Beside the idler's slot, the roof of a crawler's side beam is only a narrow lip, and it needs backing. This part ties the lip to the guide bar below it, so that a side push of 20 kN from the idler doesn't bend the lip.

Take the beam's middle plane and the front face of the last cross plate as datums. The lip's edge is 61 mm from the middle, and its flat underside ends at 88, where the bend begins. The guide bar lies 30 mm below the lip's underside and reaches from 82 to 102 mm out. The slot starts to widen 384 mm ahead of the cross plate. The idler runs inside 61 mm. Mud collects here. We need 800 a year.

The lip, the guide bar and this part should act as one closed section, so I fill the 30 mm gap with a solid S355 bar that can be welded to both. A thin strip would close the gap too, but would bend where the bar stays stiff.

The bar is 25 wide. It starts 2 mm behind the lip's edge, which leaves a step for the weld, and ends where the bend begins. That puts 6 mm of it over the guide bar. It is 379 mm long: it butts against the cross plate and stops 5 mm short of the place where the slot widens. Every face is flat, so a saw cut at each end is all the work it needs.

CAD program (CadQuery, mm):

```python
"""Lip bar, centred on the origin: X runs forward, Y across the beam, Z up.

The constants along X count from a zero 791 mm behind the cross plate's front face. In the beam, the bar's centre lies 189.5 ahead of that face and 75.5 from the middle plane.
"""

import cadquery as cq

FLARE_FROM = 1175
CROSS_XS = (-600, 710)
CROSS = 150
CROSS_WALL = 8
CROSS_WALL_XS = [x + way * (CROSS - CROSS_WALL) / 2 for x in CROSS_XS for way in (-1, 1)]
RING_T = 20
RING_XS = CROSS_WALL_XS[2:]
GUIDE_X0 = RING_XS[1] + RING_T / 2
LIP_BAR_W, LIP_BAR_H, LIP_BAR_X1 = 25, 30, FLARE_FROM - 5  # boxes the roof's lip to the upper guide bar, against the idler's side load

result = cq.Workplane("XY").box(LIP_BAR_X1 - GUIDE_X0, LIP_BAR_W, LIP_BAR_H)
```
